Two ribs are wanted across the floor of a pallet shuttle, one on each side of its battery, 200 a year in all. They stiffen a 5 mm aluminium floor that carries 20 kg of battery, about 100 N per rib, and lead cables past it.

The rib stands between frame plates 686 mm apart and is fixed from under the floor. x is from the middle. On the front rib sits the battery's plug socket, 15 mm deep, with two M4 screws at x 3 and 163; a pack slides against it. Cables up to 10 mm thick cross the rib in two groups, between x −285 and −189 and between 207 and 238, and one more at −52. They must not chafe, because the shuttle shakes at every rail gap.

Flat bar of aluminium 6061-T6, 15 × 30, does this with no more than a saw cut and drilling. On edge it has an inertia of 33,750 mm⁴, so 100 N in the middle of the span bends it 0.3 mm. The 15 mm width is also the socket's.

At 684 long it drops between the frame plates with 1 mm at each end. The cables go through eight holes of 14 mm at mid-height, where bending stress is lowest; 8 mm of metal remains above and below. Both edges of each hole are countersunk by 0.5 so the sheaths don't rub on a sharp corner.

Four M5 threads in the underside take the floor's screws, and two M4 threads on top take the socket. Both ribs get them, which keeps it to one part.

The model, in CadQuery:

```python
"""Bearer."""

import cadquery as cq

HATCH_AT = (83, 54)
LEAD_IN = 0.5
BEARER_W = 15
BEARER_H = 30
BEARER_L = 684
BEARER_SCREWS_X = (-321, -150, 85, 321)
WAY_D = 14
WAYS = {"relay": -278, "PLC": -250, "radio": -232, "reader": -214, "left": -196, "loom": -52, "24 V": 214, "right": 231}  # x of the cable ways in both bearers
BATTERY_AT = (HATCH_AT[0], 2)
BATTERY_SCREWS = 160
PITCH = {3: 0.5, 4: 0.7, 5: 0.8, 6: 1, 8: 1.25, 10: 1.5}


def on(z, way=1):
    """The face at height z, which looks up or down."""
    return cq.Workplane(cq.Plane((0, 0, z), (1, 0, 0), (0, 0, way)))


def tap(body, face, points, m, depth):
    """A blind thread, drilled three pitches deeper."""
    return (
        body.copyWorkplane(face)
        .pushPoints(points)
        .cboreHole(m - PITCH[m], m, depth, depth + 3 * PITCH[m])
    )


bearer = (
    cq.Workplane("XY")
    .box(BEARER_L, BEARER_W, BEARER_H, centered=(True, True, False))
    # cable ways, with both edges broken
    .copyWorkplane(cq.Workplane("XZ", origin=(0, -BEARER_W / 2, BEARER_H / 2)))
    .pushPoints([(x, 0) for x in WAYS.values()])
    .hole(WAY_D)
    .edges("%CIRCLE")
    .chamfer(LEAD_IN)
)
bearer = tap(bearer, on(0, -1), [(x, 0) for x in BEARER_SCREWS_X], 5, 10)
bearer = tap(bearer, on(BEARER_H), [(BATTERY_AT[0] + a * BATTERY_SCREWS / 2, 0) for a in (-1, 1)], 4, 10)

result = bearer
```
